Two camera windows, one of glass and one of germanium, sit in the printed plastic face of an outdoor camera head. Both are discs of 44 mm diameter and 2 mm thickness. Each needs a frame that holds it in the face for years of rain and sun, protects its rim, and can be taken off when a window is scratched. The face has a round recess, 50.3 mm in diameter and 2 mm deep, with a 40 mm hole through its floor. The camera's lens barrel behind it is 38 mm wide and must not be shaded. There is no load beyond wind and cleaning; make 200 a year.

A ring turned from 6061-T6 bar suits both windows, and gives a harder edge round them than printed plastic would.

It is 50 mm outside, to drop into the recess, and 4.5 mm high, so it stands 2.5 mm proud and takes knocks before the window does. Behind is a rebate 44.2 mm wide and 2 mm deep: window and ring then lie flush on the recess's floor, and both are bonded there. The lip in front laps 3 mm over the window's rim and leaves a 38 mm opening, as wide as the lens barrel. Its inner edge flares at 45 degrees to 41 mm, which keeps the view open at an angle and lets drops run off.

A bonded ring offers nothing to grip, so two holes of 1.6 mm, 1.5 deep, take a pin spanner that twists it loose. That asks for a soft bond: neutral-cure silicone of about 1 MPa, on the ring's foot and its side in the recess, lets go at some 18 N m. Each pin then pushes with 400 N, or 170 MPa on the hole's wall, and the aluminium yields at 276. Epoxy would tear the holes first.

CAD program (CadQuery, mm):

```python
"""Eye bezel."""

import cadquery as cq

EYE_D = 50
GLASS_D = 44

EYE_BEZEL = [(20.5, 4.5), (EYE_D / 2 - 1, 4.5), (EYE_D / 2, 3.5), (EYE_D / 2, 0), (GLASS_D / 2 + 0.1, 0), (GLASS_D / 2 + 0.1, 2), (19, 2), (19, 3)]
EYE_PINS, EYE_PIN = [(0, 22.3), (0, -22.3)], (1.6, 1.5)  # holes for a pin spanner: diameter and depth

result = (
    cq.Workplane("XZ")
    .polyline(EYE_BEZEL)
    .close()
    .revolve(360, (0, 0, 0), (0, 1, 0))
    .faces(">Z")
    .workplane(origin=(0, 0, 0))
    .pushPoints(EYE_PINS)
    .hole(EYE_PIN[0], EYE_PIN[1])
)
```
